Both ends of a covered robot track are closed by a plate that also carries the end buffers. Widths count from the centreline, heights from the floor. It bolts against a beam end 550 mm wide that reaches from 60 to 430 mm high and has M20 threads at ±195, at heights of 166, 281 and 396. The cover behind it is 768 mm wide, its top at 495 mm and its skirts down to 378. Two 70 mm buffers on M12 studs sit at ±270, 533 mm high, and each pushes outward with up to 18 kN. Nothing should exceed 900 mm width or 630 mm height. Yearly need is 200.

The buffers sit 137 mm above the top bolts and push the plate away from the beam, so it bends at that bolt row. Each gives 18 kN x 137 mm = 2.5 kN m. With the load spread at 45 degrees and the bolt hole taken off, about 245 mm of width carries it. At 15 mm thickness that is 270 MPa. S355 holds, and S235 would yield.

The outline follows its neighbours. A 550 mm stem covers the beam's end. From 273 mm up, wings widen it to 800 mm and hide the end of the cover. Two ears rise to 565 mm behind the buffers. Between them the edge drops to 517 mm over a width of 300, since nothing there needs backing.

Laser cutting gives the outline, its 8 mm corners and the six 22 mm bolt holes. The buffer holes, 13.5 mm, and four 6.6 mm holes in the wings are drilled.

The part in FreeCAD (millimetres):

```python
"""End plate, lying on its inner face: x counts from the centreline, y is the height from the floor."""

import FreeCAD as App
import Part
from FreeCAD import Vector

CLEAR = {3: 3.4, 4: 4.5, 5: 5.5, 6: 6.6, 8: 9, 10: 11, 12: 13.5, 16: 17.5, 20: 22}  # ISO 273, medium
END_T = 15
TUBE_X = 210
TUBE_W = 80
BEAM_OUT = TUBE_X + TUBE_W / 2
END_Z = 60
CHEEK_T = 25
END_W, STEM_W, NOTCH_W, END_R = 800, 2 * (BEAM_OUT + CHEEK_T), 300, 8
END_TOP, NOTCH_Z, WING_Z = 565, 517, 273
END_BOLTS = [(x, 166 + k * 115) for x in (-195, 195) for k in range(3)]
END_BUFFERS = [(x, 533) for x in (-270, 270)]
END_SMALL_HOLES = [(x, z) for x in (-370, 370) for z in (407, 437)]


def holes(points, diameter):
    return [Part.makeCylinder(diameter / 2, END_T + 2, Vector(x, z, -1)) for x, z in points]


half = [(STEM_W / 2, END_Z), (STEM_W / 2, WING_Z), (END_W / 2, WING_Z), (END_W / 2, END_TOP), (NOTCH_W / 2, END_TOP), (NOTCH_W / 2, NOTCH_Z)]
points = half + [(-x, z) for x, z in reversed(half)]
outline = Part.makePolygon([Vector(x, z, 0) for x, z in points + points[:1]])
part = Part.Face(outline).extrude(Vector(0, 0, END_T))
part = part.makeFillet(END_R, [e for e in part.Edges if e.BoundBox.ZLength > END_T / 2])

part = part.cut(
    holes(END_BOLTS, CLEAR[20])
    + holes(END_BUFFERS, CLEAR[12])
    + holes(END_SMALL_HOLES, CLEAR[6])
)

result = part
Part.show(result)
```
